One of a pair that holds the rod eye of a telescope cylinder on a boom's sliding tube.
- Datum: the pin's axis, 55 above the tube's top face. The pin is 30 in diameter.
- The tube is 80 square, with a flat 60 wide on top.
- The rod eye is 39 wide and 56 in diameter. The pair stands 40 apart.
- A keeper plate holds the pin from outside with one M10 bolt, 42 from the pin's axis.
- The outer tube's end comes to within 70 of the pin, on the cylinder's side.
- Force along the tube: up to 13 kN for the pair, push or pull.
- Greased pin, outdoors. 24 a year.

Each lug takes 6.5 kN, 55 mm above its weld. I laser-cut it from 10 mm S355. The pin then presses on its hole with 6,500 / (30 × 10) = 22 MPa. Two 10 mm plates with 40 mm between them also just fit the tube's 60 mm flat, clear of its rounded corners.

The foot is 127 mm long but not centred. Toward the cylinder it reaches 32 mm from the pin, which leaves 38 mm to the outer tube's end. The other way it runs 95 mm, where there is room, and brings the stress at the foot to about 13 MPa.

Round the pin I leave 17 mm of metal. A shoulder behind it holds the tapped M10 hole for the keeper, so no nut is needed between the lugs. The pin hole is reamed in line through the pair after welding, because the heat would pull two finished holes apart.

The part in CadQuery (millimetres):

```python
"""High lug."""

from math import acos, atan2, cos, degrees, dist, radians, sin
import cadquery as cq

LUG_T = 10
HIGH_LUG = 55
PIN = 30
KEEPER_REACH = {40: 48, 30: 42}


def polar(r, angle, centre=(0, 0)):
    return centre[0] + r * cos(radians(angle)), centre[1] + r * sin(radians(angle))


def tangent_angle(a, b):
    """Direction from the centres of discs (x, y, radius) to their common tangent, going anticlockwise from a to b."""
    return (degrees(atan2(b[1] - a[1], b[0] - a[0])) - degrees(acos((a[2] - b[2]) / dist(a[:2], b[:2])))) % 360


def pin_hole(profile, d, centre, keeper_angle):
    """H7, reamed in line through the welded fork."""
    return (
        profile
        .moveTo(*centre).circle(d / 2)
        .moveTo(*polar(KEEPER_REACH[d], keeper_angle, centre)).circle(10 / 2)
    )


height = HIGH_LUG
tail = 95

eye = (0, 0, 32)
shoulder = (-45, -14, 22)
toe = (-tail, -height, 0)

top = tangent_angle(eye, shoulder)
back = tangent_angle(shoulder, toe)

profile = (
    cq.Workplane("XZ")
    .moveTo(-tail, -height)
    .lineTo(32, -height)
    .lineTo(32, 0)
    .threePointArc(polar(32, top / 2), polar(32, top))
    .lineTo(*polar(22, top, shoulder[:2]))
    .threePointArc(polar(22, (top + back) / 2, shoulder[:2]), polar(22, back, shoulder[:2]))
    .close()
)

result = pin_hole(profile, PIN, (0, 0), 200).extrude(LUG_T / 2, both=True)
```
